- Motor pinion of a small toy gearbox: 13,000 rpm free, about 5 mN m at stall, with sudden reversals.
- Shaft: 2 mm, knurled to about 2.2 mm at its end. Distances below run from the shaft's tip back toward the motor.
- Mate: acetal gear, 44 teeth, module 0.5, 20°, profile shift −0.2, teeth from 0.3 to 3.5 mm, centres at 13.25 mm. Reduction 4.9:1.
- A fixed wall stands at 3.9 mm, and the shaft can float 0.4 mm toward it. Nothing may stand beyond the tip.
- Greased at assembly; noise should be low.
- 400,000 a year.

A reduction of 4.9:1 into 44 teeth means 9 teeth. So few would be thin at the root, so the profile is shifted by +0.2, exactly what the mate gives up, and the centres stay at 13.25 mm. The tips are 5.7 mm across.

Only about 0.7 mm of wall is left between root and bore. Nylon stretches over the knurl there where a brittle plastic would split, and it runs quietly against acetal. The 1.98 mm bore lets the knurl bite. The load is small: 5 mN m / 2.25 mm is 2.2 N on a tooth.

The length is 3.3 mm, pressed flush with the shaft's tip. It overlaps the mate by 3.0 mm and keeps about 0.2 mm from the wall when the shaft has floated fully back. The shape is a plain toothed cylinder, so it leaves the mould in a straight pull.

The part in CadQuery (millimetres):

```python
"""Pinion. z runs along the shaft, away from the motor; the shaft's tip is at z = 22."""

import math
import cadquery as cq

PRESSURE_ANGLE, BACKLASH = 20, 0.1
MOTOR_MODULE = 0.5
PINION_TEETH = 9
PINION_SHIFT = 0.2
SHAFT_D = 2
PRESS = 0.99  # the bore's share of the shaft's plain diameter; the shaft's knurl stands 0.2 over the plain diameter
PINION_X = (18.7, 22)


def teeth(module, count, shift, z0):
    """The outline of an involute spur gear, with a tooth on +x."""
    alpha, pitch = math.radians(PRESSURE_ANGLE), module * count / 2
    base, root, tip = pitch * math.cos(alpha), pitch - module * (1.25 - shift), pitch + module * (1 + shift)
    middle = (base * 3 + tip * 2) / 5

    def involute(a):
        return math.tan(a) - a

    def half(r):
        thickness = (math.pi / 2 + 2 * shift * math.tan(alpha) - BACKLASH / 2 / module) / count
        return thickness + involute(alpha) - involute(math.acos(min(base / r, 1)))

    def at(r, side, k=0):
        angle = 2 * math.pi * k / count + side * half(r)
        return r * math.cos(angle), r * math.sin(angle)

    outline = cq.Workplane("XY", origin=(0, 0, z0)).moveTo(*at(root, -1))
    for k in range(count):
        outline = (
            outline.lineTo(*at(base, -1, k))
            .threePointArc(at(middle, -1, k), at(tip, -1, k))
            .lineTo(*at(tip, 1, k))
            .threePointArc(at(middle, 1, k), at(base, 1, k))
            .lineTo(*at(root, 1, k))
            .lineTo(*at(root, -1, k + 1))
        )
    return outline.close()


result = (
    teeth(MOTOR_MODULE, PINION_TEETH, PINION_SHIFT, PINION_X[0])
    .extrude(PINION_X[1] - PINION_X[0])
    .faces(">Z")
    .workplane(origin=(0, 0, 0))
    .hole(SHAFT_D * PRESS)
)
```
